The rear of a vacuum oven's heated chamber stands on two feet, and this part carries them above the thin cabinet floor, across to a partition at x 162 and the fold along the floor's right edge at x 716 (mm; x from the left wall, y from the front face, z from the bench). The floor's top is at z 24.5; the feet's 2 mm pads lie at z 39.5, at x 307 and 567 and from y 371.5 to 403.5, and an insulating board 40 mm thick stands at the same height from y 395.5. An M5 bolt enters from above at y 387.5 through each foot and reaches 5 mm below the pad; the foot slides about 1.6 mm rearward as the chamber heats. Chamber and load weigh 45 kg, half of it here, so 110 N a foot. The wrapped chamber hangs down to z 50, nothing can be reached from below, and 1,200 are needed a year.

Two feet of 110 N each must cross 554 mm without leaning on a thin floor. I fold a channel from 1.5 mm DC01, 60 wide and 15 high, which stands on the edges of its legs and is welded in and powder coated with the cabinet. Taken as a free beam it sees 110 N x 149 mm / 183 mm³ = 90 MPa at the bolt holes. A flat strip of the same width and sheet has only 20 mm³ there and would see over 800 MPa.

The 15 mm height brings the top to the level of the pads and leaves 10 mm between the bolts' tips and the floor. The 60 mm width holds both pads on the flat of the web and also bears 25 mm of the insulating board.

The two holes are 6.4 mm, for M5 clinch nuts pressed in from below, because no spanner reaches under the beam once it is welded down.

CAD program (build123d, mm):

```python
"""Base beam. Its origin lies on the cabinet's floor under the beam's middle, at x 439, y 393.5, z 24.5 from the cabinet's datum; the axes run the same way."""

from build123d import *

CLINCH = {3: (4.2, 6.3, 1.5), 4: (5.4, 7.9, 2), 5: (6.4, 8.7, 2)}  # hole, body, height
WIDTH = 720
SHELL_T = 1
BASE_T = 1.5
PARTITION_X = 161  # its face toward the electrical bay
MID_X = 437
EAR_PITCH = 260
LEG_HOLE = 24
BEAM_W, BEAM_H, BEAM_XS = 60, 15, (PARTITION_X + SHELL_T, WIDTH - SHELL_T - 2 * BASE_T)
BEAM_X = sum(BEAM_XS) / 2


def pair(middle, pitch):
    return middle - pitch / 2, middle + pitch / 2


def bent(plane, points, t, radius=None):
    """Section of bent sheet that lies to the left of the line through the points; the inside radius is t unless given."""
    radius = radius or t
    line = [Vector(*p) for p in points]
    ways = [(b - a).normalized() for a, b in zip(line, line[1:])]
    lefts = [Vector(-w.Y, w.X) for w in ways]
    other = [line[0] + lefts[0] * t, *(p + (a + b) * (t / (1 + a.dot(b))) for p, a, b in zip(line[1:], lefts, lefts[1:])), line[-1] + lefts[-1] * t]
    with BuildSketch(plane) as section:
        Polygon(*line, *other[::-1], align=None)
        for k in range(1, len(line) - 1):
            inner, outer = (other[k], line[k]) if ways[k - 1].cross(ways[k]).Z > 0 else (line[k], other[k])
            fillet(section.vertices().sort_by_distance(inner)[0], radius)
            fillet(section.vertices().sort_by_distance(outer)[0], radius + t)
    return section.sketch


def channel(length, width, height, t):
    """A folded channel along x that stands on the edges of its legs."""
    with BuildPart() as body:
        extrude(bent(Plane.YZ, [(width / 2, 0), (width / 2, height), (-width / 2, height), (-width / 2, 0)], t), length / 2, both=True)
    return body.part


with BuildPart() as beam:
    add(channel(BEAM_XS[1] - BEAM_XS[0], BEAM_W, BEAM_H, BASE_T))
    with Locations(*[(x - BEAM_X, LEG_HOLE - BEAM_W / 2) for x in pair(MID_X, EAR_PITCH)]):
        Hole(CLINCH[5][0] / 2)

result = beam.part
```
